- Lower part of a drone's slide-in battery; latches it, and a thumb frees it with about 5 N. 200,000 a year.
- Datum, mm: middle of the nose's lower edge, y toward the tail, z up.
- Tunnel: 28.0 wide at its floor, z −0.2; roof z 12.2; end stops y −0.3. Floor slot 4.8 wide, its tail face at y 60.5.
- Key in the tunnel: 1 wide at x −11, to y 1.8, z 3. It must block an upturned battery.
- Contacts: leaves 3.6 wide at x ±5, through the nose.
- Cell: 25 × 42 × 7.5, centred at y 32.5, on 1 mm tape; it may swell.
- Charging board: 25.4 × 9.8 × 1, upright at y 2.4; micro-B plug from +x, opening 8.2 × 3.2.
- Lid: 1 thick, top z 12; 3-wide hooks at y 9.3 and 57, barbs under z 3.8, reaching x ±13.35.

The latch bends at every battery change, so I work it out first. It is a tongue of the floor, 10 mm wide, 1.6 mm thick and 20 mm long. Its catch is 1 mm high, with a ramp ahead and a square face at y 60.5. Lifting the catch clear takes 4 to 5 N at the tab, and the root sees 20 to 25 MPa. ABS carries that.

The box is 27.8 mm wide with 1 mm walls, and narrows downward for draft, which leaves about 0.2 mm a side at the tunnel's floor. The cell's top ends at z 10.1, so it has 0.9 mm to swell under the lid.

Notches for contacts and plug are open to the rim, so they draw with the core. The key's notch is on one side only, so an upturned battery stops short. Two slides in the mould form the hooks' windows.

The part in build123d (millimetres):

```python
"""Battery tray."""

import math
from build123d import *

WALL = 1
DRAFT, RIB_DRAFT = 1.0, 0.6
GAP = 0.1
BATTERY = (27.8, 62.5, 12)
END_STOP, OVERTRAVEL = (10.5, 4, 5), 0.3  # the ribs that its nose meets: x, length, height; how far it goes in past the latch
KEY = (1.8, 3)  # length and height of the nose on the right stop, which keeps an upturned battery off the contacts
HOOKS = (9.3, 57)
HOOK = (3, 8.5)
LATCH_Y = (47, 67)
LATCH_WIDTH = 10
LATCH_T = 1.6
CATCH_Y = 60.5
CATCH = (4, 2.2, 1)
ENTRY = 0.7
CHARGE_BOARD = (25.4, 9.8, 1)
CHARGE_BOARD_Y = 2.4
BOARD_RIBS, BOARD_FENCE, FENCE_H = (-8.6, 0), (-9, 4), 1.3
TAPE_Y = 35
NOTCH_Z = 1.8
USB_SOCKET = (8.2, 3.2)
CONTACT_X = 5
CONTACT_WIDTH = 3.6
WIFI_TAPE = (16, 20)
CUT = Mode.SUBTRACT


def corners(x0, x1, y0, y1):
    return [(x0, y0), (x1, y0), (x1, y1), (x0, y1)]


def around(x, y, width, length):
    return corners(x - width / 2, x + width / 2, y - length / 2, y + length / 2)


def outline(points, inset=0):
    with BuildSketch() as sketch:
        Polygon(*points, align=None)
        if inset:
            offset(amount=-inset, kind=Kind.INTERSECTION)
    return sketch.sketch


def prism(shape, z0, z1, taper=DRAFT):
    """An outline (points or a sketch) at z0, drawn to z1 and narrowing on the way."""
    way = math.copysign(1, z1 - z0)
    with BuildPart() as body:
        with BuildSketch(Plane.XY.offset(z0)):
            add(outline(shape) if isinstance(shape, list) else shape)
        extrude(amount=abs(z1 - z0), dir=(0, 0, way))
        if taper:
            draft(body.faces().filter_by(lambda face: abs(face.normal_at().Z) < 0.5), Plane((0, 0, z0), z_dir=(0, 0, way)), taper)
    return body.part


def rib(points, root, tip):
    """A rib that has this outline at its tip and grows toward its root."""
    return prism(points, tip, root, -RIB_DRAFT)


def block(x0, x1, y0, y1, z0, z1):
    return prism(corners(x0, x1, y0, y1), z0, z1, 0)


def across(plane, points, half=100, way=None):
    """A profile on a plane, drawn out to both sides."""
    with BuildPart() as body:
        with BuildSketch(plane):
            Polygon(*points, align=None)
        extrude(amount=half, both=True, dir=way)
    return body.part


def flipped(shape, plane=Plane.YZ):
    with BuildPart() as body:
        add(shape)
        mirror(about=plane, mode=Mode.REPLACE)
    return body.part


def twice(shape):
    """A feature at +x, and its mirror image."""
    return [shape, flipped(shape)]


def battery_plan(inset=0):
    with BuildSketch() as plan:
        with Locations((0, BATTERY[1] / 2)):
            RectangleRounded(BATTERY[0] - 2 * inset, BATTERY[1] - 2 * inset, 1.2 - inset)
    return plan.sketch


TRAY_TOP = BATTERY[2] - WALL
HOOK_X = BATTERY[0] / 2 - WALL - 1.5 * GAP
BARB_Z = TRAY_TOP - HOOK[1] + 1.3


def tray_notches():
    """Openings for the contacts, the micro-B plug and the latch's tab, open to the rim."""
    socket_y = CHARGE_BOARD_Y + CHARGE_BOARD[2] + USB_SOCKET[1] / 2 - 0.2
    return [*twice(prism(around(CONTACT_X, 0, CONTACT_WIDTH + 1, 3), NOTCH_Z, TRAY_TOP + 1, -RIB_DRAFT)),
            prism(around(BATTERY[0] / 2, socket_y, 4, USB_SOCKET[1]), (BATTERY[2] - USB_SOCKET[0]) / 2, TRAY_TOP + 1, -RIB_DRAFT),
            prism(corners(-LATCH_WIDTH / 2 - WALL, LATCH_WIDTH / 2 + WALL, BATTERY[1] - 2 * WALL, LATCH_Y[1] + 1), WALL, TRAY_TOP + 1, -RIB_DRAFT)]


def keyway():
    x = END_STOP[0] + WALL / 2
    return prism(corners(-x - WALL, WALL - x, -1, KEY[0] + OVERTRAVEL + 2 * GAP), 0, KEY[1] + 3 * GAP)


def hook_windows():
    """At +x."""
    return [block(HOOK_X - 0.3, BATTERY[0] / 2 + 1, y - HOOK[0] / 2 - 0.2, y + HOOK[0] / 2 + 0.2, BARB_Z - 1.6, BARB_Z + GAP / 2) for y in HOOKS]


def board_fence(low, high):
    back = CHARGE_BOARD_Y + CHARGE_BOARD[2] + GAP / 2
    return block(*BOARD_FENCE, back, back + WALL, low, high)


def nose_chamfer(z, way):
    """On the nose's lower (1) or upper (-1) edge."""
    return across(Plane.YZ, [(0, z), (ENTRY, z), (0, z + way * ENTRY)])


(root, tip), (width, length, height), half = LATCH_Y, CATCH, LATCH_WIDTH / 2
with BuildPart() as tray:
    add(prism(battery_plan(), TRAY_TOP, 0, RIB_DRAFT))
    add(prism(battery_plan(WALL), TRAY_TOP, WALL, RIB_DRAFT), mode=CUT)
    add([*tray_notches(), keyway(), nose_chamfer(0, 1)], mode=CUT)
    for window in hook_windows():
        add(twice(window), mode=CUT)
    # The charging board stands between two ribs and a fence
    for x in BOARD_RIBS:
        add(rib(corners(x - WALL / 2, x + WALL / 2, WALL / 2, CHARGE_BOARD_Y - 3 * GAP), WALL, TRAY_TOP - 1))
    add(board_fence(WALL, WALL + FENCE_H))
    # The latch: a tongue that runs on from the cell's bed, with a ramp ahead of its square catch; its end is the tab that the thumb lifts
    add(block(-WIFI_TAPE[0] / 2, WIFI_TAPE[0] / 2, TAPE_Y - WIFI_TAPE[1] / 2, root, WALL, LATCH_T))
    add(block(-half - WALL, half + WALL, root, tip, 0, WALL), mode=CUT)
    add(block(-half, half, root, tip, 0, LATCH_T))
    add(across(Plane.YZ, [(CATCH_Y - length, 0), (CATCH_Y - 0.7, -height), (CATCH_Y, -height), (CATCH_Y, 0)], width / 2))

result = tray.part
```
